Seal the lid of a vacuum cleaner's bag box. The box's mouth is a rounded rectangle with an opening of about 264 x 248 mm. Round it runs a flat flange, 283 x 267 mm outside with 40 mm corners, and with a small ear at each end. The lid's flat underside stops 3.5 mm above the flange, on two 10 mm round pads round its hand screws, centred 149 mm to each side of the middle, along the longer axis.

Inside there is up to 24 kPa of vacuum, which pulls the lid down. The lid is opened by hand for every bag change, and the seal must stay on the box. Fine dust, room temperature to warm. One per machine, 1,500 machines a year.

The lid closes on two hand screws only, so the seal must be soft: closed-cell foam, bonded to the flange. A thickness of 5 mm in a 3.5 mm gap is squeezed by 30%, enough to take up moulded faces that are not quite flat.

The ring is 8 mm wide, 282.4 x 266.4 mm outside. That keeps it 0.5 mm inside the flange's outer edge and 1 mm back from the opening, where a bag could catch it. It clears the lid's stop pads by nearly 3 mm.

At full vacuum the lid is pulled down with about 1.6 kN. The stop pads hold the gap at the screws; away from them the lid can bend and squeeze the ring further, so recovery after many cycles is to be tested. It is cut from sheet in one piece, with no joint to leak.

The part in CadQuery (millimetres):

```python
"""Lid gasket, drawn unsqueezed. The middle of the box's mouth is at x = -88, y = 0, the flange's top at z = 712; x runs along the longer axis, z up."""

import math
import cadquery as cq

SHELF_Z = 450
GASKET_T = 5
BOX_X = -88
BOX = (264, 248)
BOX_TOP = 712
BOX_CORNER = 30
BOX_DRAFT = 0.8
BOX_FLARE = round((BOX_TOP - SHELF_Z) * math.tan(math.radians(BOX_DRAFT)), 1)


def box_mouth(grow):
    grow += BOX_FLARE
    return (
        cq.Workplane("XY", origin=(BOX_X, 0, BOX_TOP))
        .rect(BOX[0] + 2 * grow, BOX[1] + 2 * grow)
        .extrude(GASKET_T)
        .edges("|Z")
        .fillet(BOX_CORNER + grow)
    )


gasket = box_mouth(5.5).cut(box_mouth(-2.5))

result = gasket
```
